Two of these pads under a home robot's floor meet the sprung pins of its charging dock and pass 3 A at 29.4 V to a lead inside. Taking the floor's slot as the datum, the slot is 7.5 × 2 mm through a floor 3 mm thick, a boss for a 2.9 mm screw lies 38 mm behind it, and the second pad's centre line is 18 mm to the side. The lead ends in a 6.3 × 0.8 mm receptacle to IEC 61210, floors may be damp from mopping, and 40,000 pads are needed a year.

Pad and plug tab can be one strip of metal, which saves a soldered or riveted joint. Phosphor bronze 0.8 mm thick matches the receptacle and conducts well; nickel plating resists the damp. The narrowest full section is 6.3 × 0.8 = 5 mm², so 3 A is only 0.6 A/mm².

The pad is 10 mm wide and 44 mm long, which gives the dock's pin a long target and leaves 8 mm to its neighbour. At the slot it narrows to 6.3 mm and bends up, with an inner radius of 0.5 mm. The slot's edge lies 1 mm behind the tab's middle, and the bend begins 0.4 + 0.5 = 0.9 mm behind it, so the pad lies flat with 0.1 mm to spare. With a radius of 1.6 mm, twice the thickness, the bend's inner face would already have risen 1.6 − √(1.6² − 1²) = 0.35 mm at that edge, and would foul the floor. Half-hard strip takes the tight bend across its rolling direction, so the pads lie lengthwise along the strip in the die. The tab rises 13 mm and has a 1.7 mm detent hole 4 mm from its tip, where the receptacle latches. A square tip would catch on the receptacle's mouth; to lead it in, the die chamfers its two corners by 1 mm and coins a 0.2 mm bevel on both faces.

A single 3.2 mm hole takes the screw. The tab in its slot stops the pad from turning, so a second screw isn't needed. A progressive die makes the whole form.

The model, in build123d:

```python
"""Charging contact. A charging pad under the floor, with its tab inside"""

import math
from build123d import *

CONTACT_W = 10
CONTACT_L = 44
CONTACT_T = 0.8
CONTACT_SCREW = 38


def sin(angle):
    return math.sin(math.radians(angle))


def cos(angle):
    return math.cos(math.radians(angle))


def outline(*items):
    """A face through corners (x, y) or (x, y, radius); a list of three points is an arc, a longer one a spline."""
    runs = [[Vector(*p[:2]) for p in (item if isinstance(item, list) else [item])] for item in items]
    edges = []
    for run, following in zip(runs, runs[1:] + runs[:1]):
        if len(run) > 1:
            edges.append(Edge.make_three_point_arc(*run) if len(run) == 3 else Edge.make_spline(run))
        if (run[-1] - following[0]).length > 1e-6:
            edges.append(Edge.make_line(run[-1], following[0]))
    face = Face(Wire(edges))
    for x, y, radius in (item for item in items if isinstance(item, tuple) and len(item) == 3):
        face = face.fillet_2d(radius, [min(face.vertices(), key=lambda v: math.hypot(v.X - x, v.Y - y))])
    return face if face.normal_at().Z > 0 else Face(Wire([e.reversed() for e in face.outer_wire().order_edges()][::-1]))


def turned(*items, at=Location()):
    """The solid that an outline of (radius, z) sweeps about z."""
    return at * Solid.revolve(Plane.XZ * outline(*items), 360, Axis.Z)


def prism(face, root, tip, draft=0):
    """The face at height root, drawn out to tip; with draft it narrows on the way."""
    face = Pos(0, 0, root) * face
    if not draft:
        return Solid.extrude(face, (0, 0, tip - root))
    if tip > root:
        return Solid.extrude_taper(face, (0, 0, tip - root), draft)
    return prism(Pos(0, 0, -root) * face, root, 2 * root - tip, draft).mirror(Plane.XY.offset(root))


def peg(d, root, tip, draft=0):
    """A pin of diameter d at its tip, which grows toward its root by the draft."""
    grow = abs(tip - root) * math.tan(math.radians(draft))
    return turned((0, root), (d / 2 + grow, root), (d / 2, tip), (0, tip))


def at_each(spots, solid, on=Location()):
    return [on * Pos(*spot) * solid for spot in spots]


def cut(solids):
    add(solids, mode=Mode.SUBTRACT)


def holes(spots, d, mouth, floor, draft=0, on=Location()):
    cut(at_each(spots, peg(d, mouth, floor, draft), on))


ALONG_X = Plane.YZ.location  # sketch (y, z), drawn out along +x
ALONG_FRONT = Plane.XZ.location  # sketch (x, z), drawn out along -y


def bent_flange(x, length, y0, y1, thick, radius):
    """A sheet's bend that rises from z = 0 with its outer face at x, and its flange up to length."""
    s, outer = math.copysign(1, x), radius + thick
    arc = lambda r: [(x - s * outer + s * r * sin(a), outer - r * cos(a)) for a in (0, 45, 90)]
    return ALONG_FRONT * prism(outline(arc(outer), (x, length), (x - s * thick, length), arc(radius)[::-1]), -y1, -y0)


CONTACT_TAB, CONTACT_DETENT, CONTACT_NECK, CONTACT_HOLE = (6.3, 13), (1.7, 4), 4.5, 3.2  # a 6.3 x 0.8 tab to IEC 61210, with its detent hole 4 from the tip
CONTACT_BEND, CONTACT_TIP = 0.5, (1, 0.2)  # the inner radius, which begins clear of the slot's edge; the chamfers of the tip's corners and of its faces

root, w, tab = CONTACT_BEND + CONTACT_T / 2, CONTACT_W / 2, CONTACT_TAB[0] / 2
with BuildPart() as part:
    extrude(outline((-root, tab), (-CONTACT_NECK, tab), (-CONTACT_NECK, w, 1), (-CONTACT_L, w, 2), (-CONTACT_L, -w, 2), (-CONTACT_NECK, -w, 1), (-CONTACT_NECK, -tab), (-root, -tab)), CONTACT_T)
    add(bent_flange(CONTACT_T / 2, CONTACT_TAB[1], -tab, tab, CONTACT_T, CONTACT_BEND))
    chamfer(part.edges().filter_by(Axis.X).group_by(Axis.Z)[-1], CONTACT_TIP[0])
    chamfer(part.edges().filter_by(Axis.Y).group_by(Axis.Z)[-1], CONTACT_TIP[1])
    holes([(-CONTACT_SCREW, 0)], CONTACT_HOLE, 0, CONTACT_T)
    holes([(0, CONTACT_TAB[1] - CONTACT_DETENT[1])], CONTACT_DETENT[0], -CONTACT_T, CONTACT_T, on=ALONG_X)

result = part.part
```
